The handle that the user holds on the crank of a kitchen machine; it must turn freely on a fixed steel axle. Distances run along the axle from the lock nut at the crank's end.

- Axle: 10 mm across up to 59.5, widening to 12.5 mm at 62.5, and 12.5 mm from there to 68.5.
- At 68.5 a domed head begins, 19 mm across and 7.5 mm high. It keeps the grip on, and its edge should not rub the palm.
- The lock nut is 13 mm across flats.
- Hand force: about 30 N all day, 150 N at worst, in any direction across the axle.
- Hands are wet, fatty and cold. The grip is washed in hot water and must not need oil.
- 4,000 a year, and cheap.

Polypropylene suits this place: it runs on steel without oil, and fat and hot water do not harm it. At 4,000 a year it is injection moulded in one piece.

The grip is 73 mm long, about a palm's width. It grows from 16 mm across at the crank to 19.5 mm, then flares to a 24 mm collar that stops the hand sliding off the end.

The bore widens evenly from 10.3 mm at the crank end to 13 mm at the head end, and fits the axle closely at both. The grip therefore runs on two places far apart and does not rock. The same taper lets the core draw out and keeps the wall near 3 mm over the length of the handle, so it cools evenly.

In the collar a recess 5 mm deep takes the axle's head, so only its dome shows. The recess floor is 68 mm from the other end. Between nut and head there are 68.5 mm, so the grip has 0.5 mm of end play and never binds.

CAD program (CadQuery, mm):

```python
"""Grip."""

import cadquery as cq

GRIP_L, GRIP_D, GRIP_COLLAR, GRIP_COLLAR_L = 73, (16, 19.5), 24, 9
CAP_D = 19
CAP_SUNK = 5
AXLE_D = 10
JOURNAL_D = 12.5


def outline(*corners):
    """A polygon through corners (x, y), or (x, y, radius) where it is rounded."""
    points = [c[:2] for c in corners]
    sketch = cq.Sketch().polygon(points + points[:1])
    for x, y, radius in (c for c in corners if len(c) == 3):
        sketch = sketch.reset().vertices(cq.selectors.NearestToPointSelector((x, y, 0))).fillet(radius)
    return sketch.reset()


def turned(*corners):
    """The outline (radius, z) revolved about z."""
    return cq.Workplane("XZ").placeSketch(outline(*corners)).revolve(360, (0, 0, 0), (0, 1, 0))


neck, collar, floor = GRIP_L - GRIP_COLLAR_L, GRIP_COLLAR / 2, GRIP_L - CAP_SUNK
grip = turned((AXLE_D / 2 + 0.15, 0), (GRIP_D[0] / 2, 0, 1), (GRIP_D[1] / 2, neck, 4), (collar, GRIP_L - 5, 3), (collar, GRIP_L, 1.5), (CAP_D / 2 + 0.5, GRIP_L),
              (CAP_D / 2 + 0.3, floor), (JOURNAL_D / 2 + 0.25, floor))

result = grip
```
